- Moves water straight up through a pool cleaner; at least 10 m3/h is wanted at 2,600 rpm.
- Datum: shaft axis, 0.5 mm above the shaft's shoulder; z up, in mm.
- Shaft: 8 across up to z -2.5, then a cone down to 6.4 at z -0.5, where a small shoulder steps it to 6; it ends at z 12. It has a flat 2.5 from the axis and an M3 thread in its end.
- Throat round it: 58 across at its narrowest, with guide vanes starting about 18 above the datum.
- Torque: 0.13 N m continuous, 0.3 N m peak. It turns one way only, counter-clockwise seen from above.
- Filtered pool water, chlorinated or salt, with some fine sand.
- Yearly need: 60,000.

At 2,600 rpm a blade lead of 50 mm would carry water up at 2.2 m/s without slip. Through the ring between a 20 mm hub and a 56.6 mm tip circle that is 17 m3/h. The target needs less than 60% of it, which leaves room for slip and filter losses. At least 0.7 mm stays free to the throat.

Glass-filled PBT keeps its size in water and is stiff enough for blades about 1.9 mm thick, measured along the axis. Each of the five blades covers about 60 of its 72 degrees. No blade overlaps the next, so a plain two-part mould can form them, with the core reaching up under each blade.

The hub is 15 mm high and cored from below to keep its walls even. A bore with a flat, 7.5 mm long and without draft, takes the torque. An M3 screw through the 2.5 mm top holds the impeller on the shaft.

The part in build123d (millimetres):

```python
"""Impeller. Axial impeller in filled PBT, on the flat of the pump shaft. Its hub narrows away from each blade, upward and downward."""

import math
from build123d import *

BOSS_DRAFT = 1
SEAT_L = 7.5  # a journal or seat is moulded without draft over this length
UP = (0, 0, 1)
DOWN = (0, 0, -1)
M3_CLEAR = 3.4
THROAT_D = 58
IMPELLER_H = 14
IMPELLER_SHAFT_D = 6
BLADES, BLADE_H, BLADE_LEAD, IMPELLER_HUB_D = 5, 8, 50, 20


def rounded(points, closed=True):
    """A wire through (x, y, z, corner) points, each corner blended over its length."""
    spots = [Vector(*p[:3]) for p in points]
    toward = lambda k, j: spots[k] + (spots[j % len(spots)] - spots[k]).normalized() * points[k][3]
    ends = [(toward(k, k - 1), toward(k, k + 1)) for k in range(len(spots))]
    edges = []
    for k, (start, end) in enumerate(ends):
        if points[k][3]:
            edges.append(Edge.make_bezier(start, spots[k], end))
        if closed or k < len(spots) - 1:
            edges.append(Edge.make_line(end, ends[(k + 1) % len(ends)][0]))
    return Wire(edges)


def inset(points, depth):
    """The closed row of points, moved inward by depth in plan."""
    turn = math.copysign(1, sum(a[0] * b[1] - b[0] * a[1] for a, b in zip(points, [*points[1:], points[0]])))
    moved = []
    for a, p, b in zip([points[-1], *points], points, [*points[1:], points[0]]):
        u, v = (Vector(s[1] - t[1], t[0] - s[0]).normalized() * turn for s, t in ((a, p), (p, b)))
        step = (u + v) * (depth / (1 + u.dot(v)))
        moved.append((p[0] + step.X, p[1] + step.Y, *p[2:]))
    return moved


def outline(points, z=0.0):
    """A closed wire at height z through (x, y) or (x, y, corner) points."""
    return rounded([(p[0], p[1], z, p[2] if len(p) > 2 else 0) for p in points])


def tapered(*wires):
    return Solid.make_loft(list(wires), ruled=True)


def prism(points, z0, z1, draft=0.0):
    """The outline at z0, raised to z1, and narrowing that way by the draft."""
    if not draft:
        return Solid.extrude(Face(outline(points, z0)), (0, 0, z1 - z0))
    return tapered(outline(points, z0), outline(inset(points, abs(z1 - z0) * math.tan(math.radians(draft))), z1))


def frame(x0, x1, y0, y1, z, r=0.0):
    """A rectangle at height z. r: its corner radius, or one for the corners at x0 and one for those at x1."""
    face = Face(Wire.make_polygon([(x0, y0, z), (x1, y0, z), (x1, y1, z), (x0, y1, z)]))
    for x, radius in zip((x0, x1), r if isinstance(r, tuple) else (r, r)):
        if radius > 0:
            face = face.fillet_2d(radius, [v for v in face.vertices() if abs(v.X - x) < 1e-6])
    return face.outer_wire()


def block(x0, x1, y0, y1, z0, z1, r=0.0, draft=0.0):
    """A block of these sizes at z0 that narrows toward z1 by the draft."""
    (x0, x1), (y0, y1), less = sorted((x0, x1)), sorted((y0, y1)), abs(z1 - z0) * math.tan(math.radians(draft))
    if not draft:
        return Solid.extrude(Face(frame(x0, x1, y0, y1, z0, r)), (0, 0, z1 - z0))
    smaller = tuple(k and k - less for k in (r if isinstance(r, tuple) else (r, r)))
    return tapered(frame(x0, x1, y0, y1, z0, r), frame(x0 + less, x1 - less, y0 + less, y1 - less, z1, smaller))


def peg(at, d, length, way=UP, draft=0.0):
    """A pin or hole, d across where it starts, that narrows along its way by the draft."""
    plane = Plane(origin=at, z_dir=way)
    if not draft:
        return Solid.make_cylinder(d / 2, length, plane)
    return Solid.make_cone(d / 2, d / 2 - length * math.tan(math.radians(draft)), length, plane)


def turned(profile):
    """The (radius, z) outline turned about z."""
    return Solid.revolve(Face(Plane.XZ * outline(profile)), 360, Axis.Z)


def around(shape, count, start=0.0):
    return [Rot(0, 0, start + 360 * k / count) * shape for k in range(count)]


def polar(r, degrees):
    return r * math.cos(math.radians(degrees)), r * math.sin(math.radians(degrees))


def d_shaft(d, flat, z0, z1):
    """A shaft or bore with one flat, which faces +x."""
    return peg((0, 0, z0), d, z1 - z0) & block(-d, flat, -d, d, z0, z1)


BLADE_SPAN = 360 * BLADE_H / BLADE_LEAD


def blade_sweep(start, end, r0, r1):
    """The sector between two clockwise angles, screwed upward along the blades' left-hand helix."""
    ends = [[polar(r, -a) for a in (start, (start + end) / 2, end)] for r in (r0, r1)]
    section = Wire([*(Edge.make_three_point_arc(*arc) for arc in ends), *(Edge.make_line(ends[0][k], ends[1][k]) for k in (0, 2))])
    return Solid.make_loft([Pos(0, 0, BLADE_H * k / 6) * Rot(0, 0, -BLADE_SPAN * k / 6) * section for k in range(7)])


IMPELLER_R, IMPELLER_BORE_L, BLADE_ARC, BLADE_LAND = THROAT_D / 2 - 0.7, 12, 14, 6


def sector(start, end):
    return prism([(0, 0), polar(2 * IMPELLER_R, -start), polar(2 * IMPELLER_R, -end)], 0, BLADE_H)


def under_blade():
    """The room under a blade, as far as the middle of the gap to the next one."""
    gap = (360 / BLADES + BLADE_SPAN + BLADE_ARC) / 2
    return blade_sweep(BLADE_ARC / 2, gap + 5, IMPELLER_HUB_D / 2 - 0.8, IMPELLER_R + 4) & sector(0, gap)


hub, top, seat = IMPELLER_HUB_D / 2, IMPELLER_H + 0.5, IMPELLER_BORE_L - SEAT_L
blade = blade_sweep(0, BLADE_ARC, hub - 1, IMPELLER_R) & sector(BLADE_LAND, BLADE_SPAN + BLADE_ARC - BLADE_LAND)
with BuildPart() as impeller:
    add(turned([(0, -0.5), (5.2, -0.5), (5.45, IMPELLER_BORE_L), (hub - 2.25, IMPELLER_BORE_L), (hub - 2, -0.5), (hub, -0.5), (hub - 0.25, top - 0.4), (hub - 0.65, top), (0, top)]))
    add(around(under_blade() & peg((0, 0, 0), IMPELLER_HUB_D + 0.1, BLADE_H, draft=-BOSS_DRAFT), BLADES))
    add(around(blade, BLADES))
    add([d_shaft(IMPELLER_SHAFT_D + 0.1, 2.55, seat, IMPELLER_BORE_L), peg((0, 0, seat), IMPELLER_SHAFT_D + 0.1, seat + 0.5, DOWN, -2), peg((0, 0, 0), M3_CLEAR, top)], mode=Mode.SUBTRACT)

result = impeller.part
```
